- Platform for a drone's battery, over the electronics. The user takes it off by hand, without tools, to reach the boards.
- Battery: 126 x 44 x 45, 560 g, centred, on a 2 mm rubber pad. Straps round the whole body hold it down. A hard landing presses it on with 80 N.
- Datum: the ledges that the deck lies on, z = 0; x across, y aft.
- Ledges begin at y = ±82. Ears stand above them from y = ±84, with inner faces at x = ±17.5 and tops at z = 6.5. Each ear has a recess 1.7 deep from |y| = 89.8 to 95.2, with its ceiling at z = 3.2.
- Two posts, 18 long in y, support it at (±21, -7), with tenons 8 long in y and 3 high, from x = 19 outward.
- Two 5.2 mm leads rise through its tail end between x = -2 and 10, aft of y = 80.
- The straps, at y = ±34, lie against the body's sides at x = ±21.
- 150 a year.

It has to bear a knock and still come off with two fingers. I print it solid in carbon-filled PLA, flat on the bed, so that the snap arms bend along the layers.

The plate is 42 wide and 3 thick. Between a post and the rear ledge about 44 N of the landing load bends it with 0.57 N m at most, or 9 MPa.

Each corner has an arm 1.6 thick and 23 long. Its 1.1 mm barb catches under the recess's ceiling by 0.9. On the way in the barb's inner end, 18 from the arm's root, has to move that far, which strains the arm by 0.7%. A slope under the barb bends the arm inward as the deck is pushed down. A tab on each tip stands 3 mm above the ears: pinch a pair, and that end lifts. The gap behind each arm is 1.8, so a hard pinch on the middle of the tab meets a stop at 0.9% strain.

The tail end has a notch 21 wide for the leads. The fingers left beside it are the rear arms' stops. Notches at the posts key the deck lengthways.

The model, in FreeCAD:

```python
"""Deck. Carries only the battery, so that no lead holds it when it is lifted."""

import FreeCAD as App
import Part
from FreeCAD import Vector

FIT = 0.2  # play a side between printed pieces
SIDES = (1, -1)
BODY_X = 21
EAR_X = 17.5
EAR_Y = 84
POST_X = (19, 23)
POST_Y = -7
POST_TENON = 8
ARM_ROOT, ARM_TIP, ARM_W, ARM_GAP, ARM_SLIT = 72, 95, 1.6, 1.8, 0.6
BARB = 1.1
BARB_L = 5
BARB_LEAD = 2.2
DECK_ARM_H, DECK_ARM_RAMP = 5.4, 8
TAB_L, TAB_H = 7, 9.5  # a tab on each tip stands above the ears: pinch a pair and that end lifts
LEAD_NOTCH_W, LEAD_NOTCH_R = 21, 8  # the finger that is left on each side of the supply leads' notch stops a pinched rear arm
DECK_T = 3


def outline(*corners):
    """A polygon."""
    points = [Vector(*c) for c in corners]
    return Part.Face(Part.makePolygon(points + points[:1]))


def plate(x, y, width, length, radius=0):
    """A plate as thick as the deck, centred on x, y; a radius rounds its corners."""
    box = Part.makeBox(width, length, DECK_T, Vector(x - width / 2, y - length / 2, 0))
    if radius:
        box = box.makeFillet(radius, [e for e in box.Edges if e.BoundBox.ZLength > DECK_T / 2])
    return box


CORNERS = [(sx, sy) for sy in (-1, 1) for sx in SIDES]


def barb(x, sx, sy, t):
    """The hook at the tip of a snap arm whose outer face is at x: a lead-in below, a flat catch on top."""
    y = sy * ARM_TIP
    profile = outline((sx * (x - 0.5), y, 0), (sx * x, y, 0), (sx * (x + BARB), y, BARB_LEAD), (sx * (x + BARB), y, t), (sx * (x - 0.5), y, t))
    return profile.extrude(Vector(0, -sy * BARB_L, 0))


narrow = EAR_X - FIT
deck = plate(0, 0, 2 * BODY_X, 2 * (EAR_Y - FIT), 1).fuse(plate(0, 0, 2 * narrow, 2 * ARM_TIP))

cuts = []
for x, gap in ((narrow - ARM_W - ARM_GAP / 2, ARM_GAP), (narrow + ARM_SLIT / 2, ARM_SLIT)):
    for sx, sy in CORNERS:
        cuts.append(plate(sx * x, sy * ARM_TIP, gap, 2 * (ARM_TIP - ARM_ROOT), gap / 3))
for sx in SIDES:
    cuts.append(plate(sx * BODY_X, POST_Y, 2 * (BODY_X - POST_X[0] + FIT), POST_TENON + 2 * FIT))
# open at the tail for the supply leads
cuts.append(plate(0, ARM_TIP, LEAD_NOTCH_W, 2 * (ARM_TIP - ARM_ROOT - ARM_GAP), LEAD_NOTCH_R))
deck = deck.cut(cuts).removeSplitter()

arms = []
for sx, sy in CORNERS:
    arms.append(barb(narrow, sx, sy, DECK_T))
    x = sx * narrow
    rib = outline((x, sy * (ARM_ROOT - DECK_ARM_RAMP), DECK_T), (x, sy * ARM_TIP, DECK_T), (x, sy * ARM_TIP, TAB_H), (x, sy * (ARM_TIP - TAB_L), TAB_H),
                  (x, sy * (ARM_TIP - TAB_L - 3), DECK_ARM_H), (x, sy * (ARM_ROOT - 2), DECK_ARM_H))
    rib = rib.extrude(Vector(-sx * ARM_W, 0, 0))
    tab_edges = [e for e in rib.Edges if e.BoundBox.XLength > ARM_W / 2 and e.CenterOfMass.z > TAB_H - 0.01]
    arms.append(rib.makeFillet(2, tab_edges))

result = deck.multiFuse(arms).removeSplitter()
Part.show(result)
```
